The camera head of an inspection crawler pans on an upright spindle. This part joins the spindle to the level tilt housing above. Heights are from the top of the fixed turret cap.

Interfaces:
- Spindle: 12.5 mm across, from a shoulder at 1 mm to its end at 25 mm. It has a flat 5.25 mm from its centre, 8 mm high, its middle at 16 mm. The flat faces square to the tilt housing's axis.
- Tilt housing: a 50 mm cylinder with its axis at 64 mm. Underneath it has two M4 threads, 6.5 mm deep, 11 mm to each side of the spindle along the cylinder.

Loads: 150 N sideways at 120 mm, when the head meets a low roof, and 2.2 N m of pan torque. The part turns with the head and may not touch the cap. The head must come off the spindle as a unit. It works under water; 25 a year.

The knock from the roof tries to tip the housing off this part, so the joint has to be wide. I cut a saddle to the housing's 50 mm diameter, about 29 mm wide. Along the cylinder, the housing tips about the saddle's end, 16 mm from the middle: 150 N at 81 mm gives roughly 435 N in the farther M4 screw, or 50 MPa. Across it, the saddle can't stop the housing from rolling about its own axis. There 150 N at 56 mm makes 8.4 N m, or 336 N at the saddle's radius of 25 mm, and only friction holds that. So both screws, of class A4-70, must be tightened to 2 N m. Each then clamps with about 2500 N (285 MPa, of 450 at yield), and at a friction of 0.15 the two hold 750 N.

The body is a 32 mm round of 6061-T6, turned, with the saddle milled across its top. It starts on the spindle's shoulder and so clears the cap by 1 mm.

Both screws enter from below, in counterbores 8 mm deep that hide their heads. Neck and housing are joined on the bench, then slid over the spindle together. An M5 set screw from the side bears on the spindle's flat, holds the head down and takes the pan torque.

The counterbores leave walls of only 1 to 1.3 mm toward bore and outside. The screws pull on the solid metal above, so these walls carry little of their force. But a knock along the cylinder presses the spindle's foot against the inner wall, with about 13 MPa. The wall is thin over a width of 5 mm only, and bends there to about 160 MPa at most, well below the 276 MPa at which 6061-T6 yields.

The part in build123d (millimetres):

```python
"""Neck. The top of the turret cap, from which the brief measures heights, is at z = 180."""

from build123d import *

CLEAR = {3: 3.4, 4: 4.5, 5: 5.5, 6: 6.6}
LEAD = 0.4
SPINDLE_TIP = 12.5
NECK_D, NECK_Z, NECK_SCREW_Y, NECK_SEAT, NECK_SET_Z = 32, (181, 223.5), 11, 189, 196
TILT_Z = 244
CAN_D = 50
CUT = Mode.SUBTRACT
UP = (Align.CENTER, Align.CENTER, Align.MIN)


def stepped(z0, outside, inside=(), lead=LEAD, small=0.5):
    """Half section of a turned piece from z0 upward: (diameter, up to z) for each step. Outer corners get a lead-in, small steps a ramp."""
    def side(steps):
        ramp = lambda d, beside: max(1, 2 * (beside - d)) if 0 < beside - d < small else 0
        return [Vector(d / 2, z) for (below, start), (d, top), (above, _) in zip([(0, z0), *steps], steps, [*steps[1:], (0, 0)])
                for z in (start + ramp(d, below), top - ramp(d, above))]
    corners, points = side(outside) + side(inside or [(0, outside[-1][1])])[::-1], []
    for a, b, c in zip(corners[-1:] + corners, corners, corners[1:] + corners[:1]):
        size = min(lead, 0.4 * (a - b).length, 0.4 * (c - b).length)
        broken = lead and b.X > 0 and (b - a).cross(c - b).Z > (b - a).dot(c - b)
        points += [b + (a - b).normalized() * size, b + (c - b).normalized() * size] if broken else [b]
    return section(*[(p.X, p.Y) for p in points])


def section(*points):
    with BuildSketch(Plane.XZ) as half:
        Polygon(*points, align=None)
    return half.sketch


def both(size):
    return (-size, size)


def facing(point, normal):
    return Plane(point, z_dir=normal).location


with BuildPart() as neck:
    revolve(stepped(NECK_Z[0], [(NECK_D, NECK_Z[1])], [(SPINDLE_TIP, NECK_Z[1])]), Axis.Z)
    with Locations((0, 0, TILT_Z)):
        Cylinder(CAN_D / 2, 2 * NECK_D, rotation=(90, 0, 0), mode=CUT)  # saddle
    with Locations(*[facing((0, y, NECK_Z[0]), (0, 0, -1)) for y in both(NECK_SCREW_Y)]):
        CounterBoreHole(CLEAR[4] / 2, 7.5 / 2, NECK_SEAT - NECK_Z[0])
    with Locations(facing((0, 0, NECK_SET_Z), (-1, 0, 0))):
        Cylinder(5 / 2, NECK_D, align=UP, mode=CUT)

result = neck.part
```
